We need the fitting that joins a landing leg to the underside of a spraying drone's frame. The leg is a 25 mm tube leaning 12° outward toward its foot. Its axis meets the flat underside at a point that I use as datum. The leg's upper end stops 12.9 mm short of it, measured along the axis, and has a 4.5 mm cross hole, running fore and aft, 12 mm below that end.

Two M4 screws come down through the frame, 6 mm inboard and 9 mm outboard of the datum, and reach 9 mm below the underside. Round each, a 6.4 mm spigot stands 2 mm proud. At the two rear corners a tank strap ends 15.7 mm inboard of the datum, 6 to 18 mm behind it.

A hard landing puts 121 N on the foot, 65 mm outboard. Expect mud and spray.

The leg leans and the frame is flat, so something has to take up 12°. I turn a plain round socket in 6061 and mill its top off at that angle; the bore stays in line with the turned body and is easy to make true.

The outside is 31 mm, which leaves a wall of 2.9 mm and just passes the strap's end. The bore is 25.15 mm and 22 mm deep. An M4 bolt crosses it fore and aft. The leg bends sideways, so the bolt's holes lie where the tube is least stressed. Spot faces 1 mm deep give the bolt's head and nut a flat seat.

Two M4 threads stand square to the sloping top. Above each is a recess, 6.5 mm wide and 2.5 mm deep, for the spigot, so side loads don't rest on the screws. On landing the socket pries about its outer edge and pulls the inner screw with about 250 N, which is little for M4.

The model, in OpenSCAD:

```openscad
// Leg socket. The origin is the middle of the leg's upper end, 12.9 mm down the leg's axis from the datum; Z runs up that axis and X points outboard.

$fn = 96;

M4_CLEAR = 4.5;
SHEET = 2;
LEAD_IN = 0.5;
TUBE_D = 25;
ARM_Z = 340;  // axis of the arms above the floor
CLAMP_H = 16;
LOWER_Z = ARM_Z - CLAMP_H - SHEET;
SPIGOT_HOLE = 6.5;
SPIGOT_LENGTH = 4;
SLEEVE_D = 30;
SKID_Z = SLEEVE_D / 2;
LEG_SPLAY = 12;
LEG_LENGTH = 290;
LEG_FOOT = 11;
LEG_RUN = (LOWER_Z - SKID_Z) / cos(LEG_SPLAY);  // skid to lower plate, along the leg
SOCKET_D = 31;
SOCKET_DEPTH = 22;
SOCKET_PLAY = 0.15;
SOCKET_SCREWS = [-6, 9];
SOCKET_THREAD = 10.5;
SOCKET_ROOF = LEG_RUN - LEG_FOOT - LEG_LENGTH;
LEG_BOLT_DROP = 12;  // below the leg's upper end
SOCKET_SPOT = 1;  // depth of the spot faces
ALONG_Y = [-90, 0, 0];
CHAMFER = 0.5;
eps = 0.01;

module at_socket_top() {
    translate([0, 0, SOCKET_ROOF]) rotate([0, LEG_SPLAY, 0]) children();
}

// hole from the local XY plane down
module hole_down(d, depth) {
    translate([0, 0, -depth]) cylinder(d = d, h = depth + eps);
}

module body() {
    r = SOCKET_D / 2;
    bore = (TUBE_D + SOCKET_PLAY) / 2;
    top = SOCKET_ROOF + SOCKET_D / 4;
    rotate_extrude()
        polygon([
            [0, 0],
            [bore, 0],
            [bore, -SOCKET_DEPTH + CHAMFER],
            [bore + CHAMFER, -SOCKET_DEPTH],
            [r - CHAMFER, -SOCKET_DEPTH],
            [r, -SOCKET_DEPTH + CHAMFER],
            [r, top],
            [0, top]
        ]);
}

difference() {
    body();

    // sloping top
    at_socket_top()
        translate([-SOCKET_D, -SOCKET_D, 0]) cube(2 * SOCKET_D);

    at_socket_top()
        for (x = SOCKET_SCREWS) translate([x, 0, 0]) {
            hole_down(4, SOCKET_THREAD);
            hole_down(3.3, SOCKET_ROOF + 5);
            hole_down(SPIGOT_HOLE, SPIGOT_LENGTH - SHEET + LEAD_IN);
        }

    translate([0, 0, -LEG_BOLT_DROP]) {
        rotate(ALONG_Y) cylinder(d = M4_CLEAR, h = SOCKET_D + 2, center = true);
        for (side = [-1, 1])  // spot faces for head and nut
            translate([0, side * (SOCKET_D - SOCKET_SPOT), 0])
                rotate(ALONG_Y) cylinder(r = 5, h = SOCKET_D, center = true);
    }
}
```
